Design the insert for the root of a drone's folding arm. The arm is a rectangular aluminium tube, 23 × 33 mm inside with 1.5 mm corners, and 25 × 35 mm outside. Datum is the fold's pivot, on the tube's middle line; the tube ends 12 mm behind it.

An 8.95 mm pivot sleeve passes vertically through the insert. So does a lock post, 40 mm outward: a hexagon 7 mm across flats and 32.9 mm long, which takes the clamping force itself. The insert must hold both in place against one motor's 0.7 N m.

Four 3.2 mm wires and two 1.6 mm wires, stacked in one column, leave past the pivot and must not chafe on the tube's end. Behind the tube, stay within 25 mm of the pivot and between plates 36 mm apart. Outdoor use; 200 a year.

Holding 0.7 N m over 40 mm takes only 18 N at each post, so nylon is strong enough. The wire ways would be awkward to mill, and 200 a year do not pay for a mould. Sintered PA12 suits both.

The block is 22.7 × 32.7 mm, 0.3 mm under the tube's inside, and is bonded in. Since it is lower than the lock post, the clamp bears on metal. The margin is only 0.2 mm, though, and a block sintered 0.3 mm too high would stand 0.1 mm above the post. Any block over 32.8 mm high must be rubbed down before it is bonded in. A 12.5 mm hub surrounds the 9 mm pivot hole, and a 9.5 mm web holds the 7.3 mm hexagonal hole. The pivot hole cannot be left as sintered: at 9 mm it gives the sleeve only 0.05 mm of play, and sintering may miss by 0.3 mm. So the model below has it at 8.5 mm; it comes out of sintering at 8.8 mm at most, and is then reamed to 9 mm. The hub leaves 5.1 mm on each side for the column of wires. The 1.6 mm top and bottom skins join hub and web, with a window between them to save material.

At the rear, a 3.5 mm collar covers the tube's cut edge. Its mouth is rounded by 1 mm, so the wires bend over nylon. The collar's corners stay within 20 mm of the pivot.

The part in build123d (millimetres):

```python
"""Front root block."""

from collections import namedtuple
from build123d import *

BOND = 0.1  # play of a bonded or pinched tube
PRINT_PLAY = 0.3  # of a printed piece in or round its mate
WINDOW_R = 3
BOOM_W, BOOM_H, BOOM_WALL, BOOM_R = 25, 35, 1, 2.5
GLIDE_T = 0.4
TAIL = 12  # of a boom, behind its pivot
Arm = namedtuple("Arm", "name x y heading length lock key fold grommet")
FRONT = Arm("front", 100, -178, -57.5, 224, 40, 0, 143, 62)
PIVOT_D = 9  # reamed after sintering
REAM = 0.5  # left in the pivot hole for the reamer
LOCK_POST_FLATS = 7
BLOCK_W, BLOCK_H = BOOM_W - 2 * BOOM_WALL - PRINT_PLAY, BOOM_H - 2 * BOOM_WALL - PRINT_PLAY  # inserts
BLOCK_WEB, BLOCK_HUB, BLOCK_FLANGE, BLOCK_END, BLOCK_RIM = 9.5, 12.5, 1.6, 6, 4  # the web holds the lock post, the hub the pivot
GUARD, GUARD_WALL, NOSE_TAPER = 3.5, 1.8, 35  # a root block's collar, outside the tube
PLUG_SIZE = (8, 14, 16)
PLUG_SEAT, PLUG_WINDOW = 3, (11, 13.5)  # the plug's sizes serve only an arm that plugs in instead of folding
arm = FRONT

length, inside = TAIL + arm.lock + BLOCK_END, BLOCK_H - 2 * BLOCK_FLANGE
first = -TAIL if arm.fold else PLUG_SIZE[0] + PLUG_SEAT - GUARD - TAIL  # where the wire way opens
with BuildPart() as block:
    with BuildSketch(Plane.YZ.offset(-TAIL)):
        RectangleRounded(BLOCK_W, BLOCK_H, BOOM_R - BOOM_WALL)
    extrude(amount=length)
    chamfer(block.faces().sort_by(Axis.X)[-1].edges(), 0.6)
    with BuildSketch():
        with Locations((first, 0)):
            Rectangle(length, BLOCK_W, align=(Align.MIN, Align.CENTER))
        with Locations((arm.lock, arm.key)):
            RectangleRounded(2 * BLOCK_END, BLOCK_WEB, 3, mode=Mode.SUBTRACT)
        if arm.fold:
            Circle(BLOCK_HUB / 2, mode=Mode.SUBTRACT)
    extrude(amount=inside / 2, both=True, mode=Mode.SUBTRACT)
    with BuildSketch():
        with Locations((arm.lock / 2, 0)):
            RectangleRounded(arm.lock - 2 * BLOCK_END - BLOCK_RIM, BLOCK_W - 2 * BLOCK_RIM, WINDOW_R)
    extrude(amount=BLOCK_H / 2, both=True, mode=Mode.SUBTRACT)
    if arm.fold:
        with BuildSketch(Plane.YZ.offset(-TAIL)):
            RectangleRounded(BOOM_W, BOOM_H, BOOM_R)
            RectangleRounded(BOOM_W - 2 * GUARD_WALL, inside, 2, mode=Mode.SUBTRACT)
        extrude(amount=-GUARD)
        fillet(block.faces().sort_by(Axis.X)[0].inner_wires()[0].edges(), 1)
        Hole((PIVOT_D - REAM) / 2)
    else:
        with BuildSketch(Plane.YZ.offset(-TAIL)):
            RectangleRounded(BOOM_W, BOOM_H + 2 * (GLIDE_T - BOND), 3)
        extrude(amount=-GUARD, taper=NOSE_TAPER)
        with Locations((-TAIL - GUARD, 0)):
            Box(PLUG_SIZE[0], PLUG_SIZE[1] + PRINT_PLAY, PLUG_SIZE[2] + PRINT_PLAY, align=(Align.MIN, Align.CENTER, Align.CENTER), mode=Mode.SUBTRACT)
        with BuildSketch(Plane.YZ.offset(first)):
            RectangleRounded(*PLUG_WINDOW, 1.5)
        extrude(amount=-PLUG_SEAT, mode=Mode.SUBTRACT)
    with BuildSketch():
        with Locations((arm.lock, arm.key)):
            RegularPolygon((LOCK_POST_FLATS + PRINT_PLAY) / 2, 6, major_radius=False)
    extrude(amount=BLOCK_H / 2, both=True, mode=Mode.SUBTRACT)

result = block.part
```
